As the face of a robot's hinged lid, this wall lets an ultrasonic sensor look ahead through two 16 mm cans, 26 mm apart and 15.5 mm above the seam between lid and body. The lid is 78 mm wide and its top face is 39.5 mm above the seam; the 3 mm top plate has fingers 6 mm wide and 3 mm long, 6 and 18 mm either side of the middle, and each 3 mm side wall has the same size of finger centred 9.5 and 21.5 mm above the seam, while the body's own front wall ends at the seam directly below. The sensor weighs 9 g and sits on two pads behind the wall, the shut lid should rest on its side walls alone, and 300 a year are needed for classroom use.

The load is only a 9 g sensor and pupils' hands, so 3 mm birch plywood is ample, and it matches the length of the neighbours' fingers. Laser cutting makes both eye holes and all notches in one pass, so their spacing does not depend on marking out.

The holes are 16.2 mm, which guides the 16 mm cans with 0.1 mm all round. Between them 9.8 mm of wood is left. The sensor's pads are glued to the back, so no screws show on the face.

The lower edge stops 0.8 mm above the seam. The wall therefore never touches the body's front, and the lid sits on its sides. Notches for top and sides are 3 mm deep and 6.2 mm wide, so the fingers end flush with 0.2 mm for glue.

CAD program (build123d, mm):

```python
"""Lid front."""

from build123d import *

def row(count, pitch, middle=0.0):
    """Evenly spaced places about a middle."""
    return [middle + (k - (count - 1) / 2) * pitch for k in range(count)]


def both(distance):
    return [-distance, distance]


T = 3  # birch plywood
PLAY = 0.2  # notches and mortises are this much wider than their fingers, for the glue
BODY = 78
LID_H = 39.5
FINGER = 6
EDGE_FINGERS = row(4, 2 * FINGER)
LID_FRONT_FINGERS = row(2, 2 * FINGER, 15.5)
MOUTH = 0.8  # the front stands this far above the seam
EYE_PITCH, EYE_Z, EYE_HOLE = 26, 15.5, 16.2
FROM_EDGE = (Align.CENTER, Align.MIN)


def grid(xs, ys):
    return Locations([(x, y) for x in xs for y in ys])


def notches(xs, ys, width, height):
    with grid(xs, ys):
        Rectangle(width, height, mode=Mode.SUBTRACT)


def holes(xs, ys, diameter):
    with grid(xs, ys):
        Circle(diameter / 2, mode=Mode.SUBTRACT)


with BuildPart() as front:
    with BuildSketch():
        with Locations((0, MOUTH)):
            Rectangle(BODY, LID_H - MOUTH, align=FROM_EDGE)
        notches(EDGE_FINGERS, [LID_H - T / 2], FINGER + PLAY, T)
        notches(both(BODY / 2 - T / 2), LID_FRONT_FINGERS, T, FINGER + PLAY)
        holes(both(EYE_PITCH / 2), [EYE_Z], EYE_HOLE)  # for the HC-SR04's cans
    extrude(amount=T)

result = front.part
```
